The motor of our servo needs its pinion. The shaft is 1.5 mm, knurled, and ends 3.8 mm above the motor's front face, which is the datum; the motor's nose takes up the first 1.2 mm.

The pinion drives a steel wheel 9.1 mm away with 49 teeth, module 0.3, shift -0.1, whose teeth lie between 2.8 and 3.6. The ratio is 49:11. Around the pinion is a plastic room that narrows to 4.84 mm across at its roof, at 4.05, and the pinion goes in with the motor from below.

Stall torque is 14 mN m, and it spins at 18,500 rpm in grease. The two axes can be off by about 0.1 mm, and the mesh must not bind. We make 200,000 servos a year with one pinion each.

At 14 mN m the tooth force is only 8.5 N, so the pinion can be free-cutting brass: quick to turn, drill and hob, with no heat treatment.

The ratio fixes eleven teeth of module 0.3. A shift of +0.3 leaves them only slightly undercut, with 0.64 mm of metal between root and bore. The tip circle is 4.1 mm, at least 0.37 clear of the plastic all round.

The wheel uses only 0.8 mm of the face, but the pinion is 2.4 mm long, from just above the nose to the shaft's end. The extra length is for grip: the bore is 1.45 mm and presses onto the knurl. The teeth are thinned by 0.04 mm and the wheel's by 0.015. With a shift of +0.45, which avoids all undercut, this would keep the mesh free only until the axes are 0.07 mm close: 0.055 / (2 tan 21.7°), 0.03 mm short of the need. The shift of +0.3 takes another 0.03 mm off the teeth and cuts the gaps 0.045 mm deeper. With the axes 0.1 mm close, at 9.0 mm, the flanks still have 0.011 mm of play: 0.055 - 2 x (0.3 - 0.1) x 0.3 x tan 20°. The wheel's tips then clear the pinion's roots by 0.035 mm, and the pinion's tips clear the wheel's roots by 0.005. The slight undercut stays below the working flank, and the tips are still 0.06 mm wide. The upper edge has a 0.1 mm chamfer.

CAD program (FreeCAD, mm):

```python
"""Motor pinion. Origin: the middle of its lower end, 1.4 above the motor's front face."""

import math
import FreeCAD as App
import Part
from FreeCAD import Vector

motor_teeth = dict(
    teeth=11,
    module=0.3,
    shift=0.3,                              # this shift keeps the mesh free with the axes 0.1 too close
    tip_d=4.1,
    pressure_angle=20,
    backlash=0.04,                          # thinning of a tooth; usually 0.015, as on the wheel
)
edge_break = 0.1
motor_pinion_h = 2.4
motor_pinion_bore = 1.45
Z_AXIS = Vector(0, 0, 1)


def polar(r, angle):
    return Vector(r * math.cos(angle), r * math.sin(angle), 0)


def arc(a, b, c):
    return Part.Arc(a, b, c).toShape()


def tooth_gaps(teeth, module, shift, tip_d, pressure_angle, backlash):
    """The gaps between a gear's teeth; one tooth points along +x."""
    m, angle = module, math.radians(pressure_angle)
    pitch_r = m * teeth / 2
    base_r, root_r, outer_r = pitch_r * math.cos(angle), pitch_r - m * (1.25 - shift), tip_d / 2 + m / 10
    thickness = m * (math.pi / 2 + 2 * shift * math.tan(angle)) - backlash
    involute = lambda a: math.tan(a) - a

    def flank(r, side):
        tooth = thickness / (2 * pitch_r) + involute(angle) - involute(math.acos(min(base_r / r, 1)))
        return polar(r, side * (math.pi / teeth - tooth))

    foot_r = root_r + m / 5
    start_r = max(base_r, foot_r)
    middle_r = (start_r + outer_r) / 2
    edges = [arc(flank(foot_r, -1), Vector(root_r, 0, 0), flank(foot_r, 1))]
    if start_r > foot_r:
        edges.append(Part.LineSegment(flank(foot_r, 1), flank(start_r, 1)).toShape())
    edges.append(arc(flank(start_r, 1), flank(middle_r, 1), flank(outer_r, 1)))
    edges.append(arc(flank(outer_r, 1), Vector(outer_r, 0, 0), flank(outer_r, -1)))
    edges.append(arc(flank(outer_r, -1), flank(middle_r, -1), flank(start_r, -1)))
    if start_r > foot_r:
        edges.append(Part.LineSegment(flank(start_r, -1), flank(foot_r, -1)).toShape())
    gap = Part.Face(Part.Wire(edges))
    return [gap.rotated(Vector(), Z_AXIS, (i + 0.5) * 360 / teeth) for i in range(teeth)]


pinion = Part.makeCylinder(motor_teeth["tip_d"] / 2, motor_pinion_h)
top_edges = [e for e in pinion.Edges if e.CenterOfMass.z > motor_pinion_h - edge_break]
pinion = pinion.makeChamfer(edge_break, top_edges)
# turn the seam into a gap, so that it doesn't split a tooth's tip
pinion = pinion.rotated(Vector(), Z_AXIS, 180 / motor_teeth["teeth"])
pinion = pinion.cut(Part.makeCylinder(motor_pinion_bore / 2, motor_pinion_h))
pinion = pinion.cut([gap.extrude(Vector(0, 0, motor_pinion_h)) for gap in tooth_gaps(**motor_teeth)])

result = pinion
Part.show(result)
```
